A palletizing station stands on a low steel base. This part closes one long side of it, and pallets are pushed against its outer face.

- It joins the underside of the deck, 234 mm above the floor.
- It fills the length between two cross walls whose facing sides are 1,229 mm apart.
- Two cross girders and a rear foot's pad join its inner face. Allow 2 kN from that foot.
- An M12 pallet sensor sits behind it, 33 mm from the front cross wall and 110 mm above the floor. It must see out, with its lens protected.
- Leave at least 25 mm of air above the floor.
- Dry to splashed hall; 400 a year.

The part is a plain wall, so I make it a flat rectangle of S235, laser-cut and welded in. It needs no bend, because deck, cross walls and girders hold it on three edges and from behind.

It is 1,229 mm long and 199 mm high, from the deck down to 35 mm above the floor. The foot's 2 kN spread over its height gives only 2,000 / (199 x 4) = 2.5 MPa of shear. The 4 mm thickness is there for pallets that bump it, and it welds easily to the thicker deck.

One 14 mm hole serves the sensor, 75 mm above the lower edge. It is 2 mm larger than the M12 body, so the view stays free if the sensor's holder is welded slightly off. With the sensor behind the plate, its lens lies 4 mm below the face that pallets touch.

The part in CadQuery (millimetres):

```python
"""Side plate, drawn flat: x runs along the base, with the front cross wall's face at -503; y is the height above the floor, and z the thickness."""

import cadquery as cq

DECK_Z, DECK_T = 240, 6
FRONT_X = -620
REAR_X = 730
SKIRT_Z, SKIRT_T, FRONT_T = 35, 4, 10
BEAM_SIDE = 100
BEAM_PLAY = 3  # play of a guide beam in its slot, which lies before the front cross wall
SENSOR_X, SENSOR_Z, SENSOR_HOLE = -470, 110, 14  # behind a hole in the side plate; it sees the corner of any pallet from 120 high
SKIRT_TOP = DECK_Z - DECK_T
SLOT_X = FRONT_X + FRONT_T  # front of the beams' slot
SLOT = BEAM_SIDE + BEAM_PLAY
EAR_X = SLOT_X + SLOT + SKIRT_T

result = (
    cq.Workplane("XY")
    .moveTo(EAR_X, SKIRT_Z)
    .rect(REAR_X - SKIRT_T - EAR_X, SKIRT_TOP - SKIRT_Z, centered=False)
    .moveTo(SENSOR_X, SENSOR_Z)
    .circle(SENSOR_HOLE / 2)
    .extrude(SKIRT_T)
)
```
